Inside a robot's hub motor, the wound stack and a parking brake must be held on the fixed axle. That is this part's job, six times per robot, 360 a year. The hub is sealed but gets hot, and starts at -15 °C.

Datum: the end of a spacer on the axle, 32 mm outside; z points outward. The axle is 24.99 mm with two opposite keys, 8 wide, standing 3 mm proud from z 0 to 18. A circlip follows at 18.1.

The stack has a 130 mm bore and runs from z -21 to 15. It brings a key 4 wide and 20 long, centred at -8. The brake is 120 across, from -27 to 0, and takes three M6 screws on a 94 mm circle. On the outer side a sensor board stands on two M3 posts, 45 mm from the axis line and 24 to each side. Leads must pass from the axle out to the windings. They leave the axle inside the brake's 77 mm bore, a quarter turn from the keys and on the side of the stack's key; the brake's own lead comes out of its end there too, 41 mm from the axis. The board and one of the brake's screws lie opposite.

Motor or brake gives up to 80 N m.

The brake fits inside the stack, so the carrier becomes a cup round it: a 4 mm wall, 122 mm inside, and a 5 mm web at z 0 to which the brake is screwed. Turned 6061 keeps it light and carries the winding's heat to the axle.

The stack is pressed on with 0.08 mm against a 3 mm shoulder. Aluminium shrinks more than steel, so frost eases that fit, and the 4 mm key then carries the torque.

On the axle the opposite holds: aluminium loosens when hot. The 18 mm long hub is shrunk on with 0.05 mm, which 150 °C opens by about 0.075, and it has two keyways. If the keys carry all 80 N m, each takes 3.2 kN on 18 × 3 mm, or 59 MPa.

The web has a 22 mm window for the leads, three clearance holes for the brake's screws and two M3 threads for the board's posts. The hub ends at z 18, just under the circlip.

The part in CadQuery (millimetres):

```python
"""Stator carrier. The brief's z 0, the spacer's end, lies at z 72 here; z points outward in both."""

import math
import cadquery as cq

CLEAR = {3: 3.4, 4: 4.5, 5: 5.5, 6: 6.6, 8: 9, 10: 10.2}  # clearance holes by screw size
SLIP = 0.01
SHAFT_D = 25
KEY_W = 8
KEY_H = 7
KEY_DEPTH = 4
STACK_Z = 51
STACK_IN = 65
STACK_PRESS, STACK_KEY, STACK_KEY_Z, STACK_KEY_DEPTH = 0.08, (20, 4, 4), 64, 2.5  # the key takes the torque when frost eases the fit
WEB_Z, WEB_T, CARRIER_WALL, CARRIER_HUB_R, BRAKE_PCD, WINDOW_X, WINDOW_D = 72, 5, 4, 22, 94, 34, 22
CARRIER_TOP, CARRIER_PRESS = 90, 0.05  # shrunk on at 150 C, the carrier holds about 110 N m by friction at 20 C, but only about 60 at 100 C, where its two keys bear the rest
AXLE_END = 110
HUB_BOARD_X = -47
HUB_BOARD_SCREW_Y = 24
SIDE_VIEW = "XZ"  # x across, z up
END_VIEW = "YZ"  # y across, z up


def half_section(points):
    """Half the cut through a turned piece, as (radius, z), to be revolved about z."""
    return cq.Workplane(SIDE_VIEW).polyline(points).close()


def ring_points(diameter, count, start=0):
    return [(diameter / 2 * math.cos(a), diameter / 2 * math.sin(a)) for a in (math.radians(start + 360 * k / count) for k in range(count))]


HUB_BOARD_HOLES = [(2, a * HUB_BOARD_SCREW_Y) for a in (-1, 1)]
SEAT_R = (SHAFT_D - SLIP) / 2
KEYWAY_TO = SHAFT_D / 2 + KEY_H - KEY_DEPTH + 0.3
CARRIER_Z, CARRIER_BORE_R = STACK_Z - 3, SEAT_R - CARRIER_PRESS / 2
CARRIER_OUTSIDE = [(STACK_IN + 3, CARRIER_Z), (STACK_IN + 3, STACK_Z), (STACK_IN + STACK_PRESS / 2, STACK_Z), (STACK_IN + STACK_PRESS / 2, WEB_Z + WEB_T - 1), (STACK_IN - 1, WEB_Z + WEB_T),
                   (CARRIER_HUB_R, WEB_Z + WEB_T), (CARRIER_HUB_R, CARRIER_TOP - 1), (CARRIER_HUB_R - 1, CARRIER_TOP)]
CARRIER_INSIDE = [(STACK_IN - CARRIER_WALL, CARRIER_Z), (STACK_IN - CARRIER_WALL, WEB_Z), (SHAFT_D / 2 + 0.5, WEB_Z), (CARRIER_BORE_R, WEB_Z + 0.5), (CARRIER_BORE_R, CARRIER_TOP)]
BRAKE_SCREWS = ring_points(BRAKE_PCD, 3, 60)
HUB_BOARD_POSTS = [(HUB_BOARD_X + x, y) for x, y in HUB_BOARD_HOLES]

keyways = cq.Workplane("XY").box(KEY_W, 2 * KEYWAY_TO, 2 * AXLE_END)
web_holes = (
    cq.Workplane("XY", origin=(0, 0, WEB_Z))
    .pushPoints([(WINDOW_X, 0)]).circle(WINDOW_D / 2)
    .pushPoints(BRAKE_SCREWS).circle(CLEAR[6] / 2)
    .pushPoints(HUB_BOARD_POSTS).circle(1.5)
    .extrude(WEB_T)
)
stack_keyway = (
    cq.Workplane(END_VIEW, origin=(STACK_IN - STACK_KEY_DEPTH, 0, STACK_KEY_Z))
    .slot2D(*STACK_KEY[:2], angle=90)
    .extrude(STACK_KEY[2])
)

carrier = (
    half_section([*CARRIER_OUTSIDE, *reversed(CARRIER_INSIDE)])
    .revolve(360, (0, 0, 0), (0, 1, 0))
    .cut(keyways)
    .cut(web_holes)
    .cut(stack_keyway)
)

result = carrier
```
